This rear half of a folding carriage rolls a gate through a dry vacuum case, 57.2 × 20 mm inside; 400 are needed a year. Measured from the toggles' pivot, 4.4 mm above the track, a 4 mm thick link pushes 5.6 mm higher, on an upright pin 8.5 mm behind, swinging up to 46° sideways; the drawn-back gate rests 11.3 mm higher, and two 3 mm thick toggles, whose inner faces are 12.3 mm off the middle, rise forward at 51.4° when shut. Just inside them, the front half's ears then reach back to 3 mm ahead of the pivot, 5 mm above it. It also carries two 19.6 mm wheels, whose inner faces are 23.9 mm off the middle, and two side rollers, 10 mm across and 4 mm thick, on 3.96 mm pins, the upright ones with 1 mm heads above and clips below, and when shut it takes 450 N of push, 200 N of side thrust and 360 N from each toggle.

Three forces meet in this half when the gate is shut: the push, the toggles' thrust and the wheels' reaction. I set the wheel axles 4.5 mm ahead of the pivot, where the toggles' line crosses the push (5.6 / tan 51.4°), so nothing tips it.

The side rollers would sit best level with the push pin, but there they would strike the wheels. At 11.3 mm behind the pivot they clear them by 1 mm.

It is milled from 304, with the pivots reamed in line. A toggle's 360 N on a 3.5 mm ear and 3.96 mm pin is only 26 MPa.

The gate rests on the flat top, so the push pin's head is sunk 1.5 mm into it. The rear block is 11.7 mm thick, which leaves 4 mm above the track for clips and pin ends. A slot 26 mm wide and 4.2 mm high gives the link its swing. Inside corners in plan have a 3 mm radius for the cutter.

The part in CadQuery (millimetres):

```python
"""Aft carriage.

x runs forward from the toggles' pivot; z runs up from the level of the push, 5.6 mm above that pivot.
Names in _Y are heights (z here), and those in _Z lie sideways (y here).
"""

from math import asin, degrees, radians, tan
import cadquery as cq

EDGE, PLAY, SIDE = 0.3, 0.04, 0.1      # edge break; running play on a diameter; play beside a link
CASE_W = 60
CASE_T = 25
CASE_WALL = 2.5
TRACK_W = 57.2
GATE_T = 2.7
GATE_GAP, LIFT = 0.2, 1.5                                 # off the seat when shut; drawn back to roll
GIVE = 0.1                                                # the lift that is lost under load, in the play of wheels and rollers
PIN_D = 4
HEAD_SEAT = 6.5
EYE = 3.7
PIN_UP = 4.2
WHEEL_D = 19.6
WHEEL_Z = 23.9
ROLLER_D, ROLLER_AT, ROLLER_GAP = 10, 11.3, 0.15          # side rollers take the lower link's slanting push
TOGGLE_L = 11
PIVOT_Y, TOGGLE_Z = -5.6, 12.3                            # toggles at 51 degrees when shut: 1 N of push is 1.4 N on the gate
AFT_T, AFT_PIN, AFT_BAR, AFT_SLOT, AFT_SINK = 11.7, 8.5, 4, 26, 1.5
EAR_W, AXLE_EAR, NOSE, CORNER = 3.5, 4, 4, 3
WING, WING_FLANK = 4.2, 60                                # metal round a roller's pin; slope of the wing toward the wheel
THIN = 3
THICK = 4
BEAR = PLAY / 2                                           # eyes lie this much further out, so that play costs no squeeze
SEAT_Y = CASE_T / 2 - CASE_WALL
SLOT = THICK + 2 * SIDE
CARRIAGE_Z = WHEEL_Z - SIDE
ROLLER_Z = (TRACK_W - ROLLER_D) / 2 - ROLLER_GAP
EAR_Z, CENTRE_Z = TOGGLE_Z - SIDE, TOGGLE_Z + THIN + SIDE
AXLE_Y = WHEEL_D / 2 - SEAT_Y
DROP = AXLE_Y - PIVOT_Y
RISE_SHUT = SEAT_Y - GATE_GAP + GIVE - GATE_T - PIN_UP - AXLE_Y
RISE = RISE_SHUT - LIFT
CENTRE_Y = AXLE_Y + RISE
AFT_TOP = CENTRE_Y + PIN_UP


def slope(length, rise):
    return degrees(asin(rise / length))


TOGGLE_SHUT = slope(TOGGLE_L, DROP + RISE_SHUT)
AXLE_AT = -PIVOT_Y / tan(radians(TOGGLE_SHUT))            # the aft wheels stand where the toggles' thrust crosses the push


def both_sides(half):
    return half + [(x, -y) for x, y in reversed(half)]


WING_TIP = WING * tan(radians(WING_FLANK / 2)) - ROLLER_AT
WING_ROOT = WING_TIP + (ROLLER_Z + WING - CARRIAGE_Z) / tan(radians(WING_FLANK))
ROLLER_ROOM = ROLLER_D + SLOT
AFT_HOLES = [(-ROLLER_AT, ROLLER_Z), (-AFT_PIN - BEAR, 0), (-ROLLER_AT, -ROLLER_Z)]
AFT_PLAN = both_sides([
    (-AFT_BAR, EAR_Z - EAR_W), (EYE, EAR_Z - EAR_W), (EYE, EAR_Z), (-AFT_BAR - CORNER, EAR_Z),
    (-AFT_BAR - CORNER, CARRIAGE_Z - AXLE_EAR), (AXLE_AT + NOSE, CARRIAGE_Z - AXLE_EAR), (AXLE_AT + NOSE, CARRIAGE_Z),
    (WING_ROOT, CARRIAGE_Z), (WING_TIP, ROLLER_Z + WING), (-ROLLER_AT - WING, ROLLER_Z + WING),
    (-ROLLER_AT - WING, ROLLER_Z - WING), (-AFT_PIN - NOSE - 1, AFT_SLOT / 2 + 2)])

p = (
    cq.Workplane("XY", origin=(0, 0, AFT_TOP))
    .polyline(AFT_PLAN).close()
    .extrude(PIVOT_Y - EYE - AFT_TOP)
)
p = p.edges("|Z").filter(lambda e: e.Center().x < 0).fillet(CORNER)
p = p.edges("|Z and >X").fillet(EDGE)

# room for the clips
p = p.cut(
    cq.Workplane("XY", origin=(-AFT_BAR - 2 * AFT_PIN, 0, AFT_TOP - 2 * AFT_T))
    .box(2 * AFT_PIN, CASE_W, AFT_T, centered=(False, True, False))
)
# room for the fore carriage's ears
p = p.cut(
    cq.Workplane("XY", origin=(0, 0, PIVOT_Y + EYE))
    .box(2 * EYE, 2 * CENTRE_Z, AFT_T, centered=(False, True, False))
)
# the lower link's eye swings in here
p = p.cut(
    cq.Workplane("YZ", origin=(EDGE - AFT_BAR, 0, 0))
    .slot2D(AFT_SLOT, SLOT)
    .extrude(-2 * AFT_PIN)
)
p = p.cut(
    cq.Workplane("YZ", origin=(ROLLER_D / 2 + EDGE - ROLLER_AT, 0, 0))
    .pushPoints([(-ROLLER_Z, 0), (ROLLER_Z, 0)])
    .slot2D(ROLLER_ROOM, SLOT)
    .extrude(-2 * AFT_PIN)
)
p = (
    p.copyWorkplane(cq.Workplane("XY", origin=(0, 0, AFT_TOP)))
    .pushPoints(AFT_HOLES)
    .cboreHole(PIN_D, HEAD_SEAT, AFT_SINK)
)
p = p.cut(
    cq.Workplane("XZ", origin=(0, 0, PIVOT_Y))
    .circle(PIN_D / 2)
    .extrude(CASE_W, both=True)
)
for s in (1, -1):
    p = p.cut(
        cq.Workplane("XZ", origin=(AXLE_AT, s * CARRIAGE_Z, AXLE_Y))
        .circle(PIN_D / 2)
        .extrude(s * (AXLE_EAR + 1))
    )

result = p
```
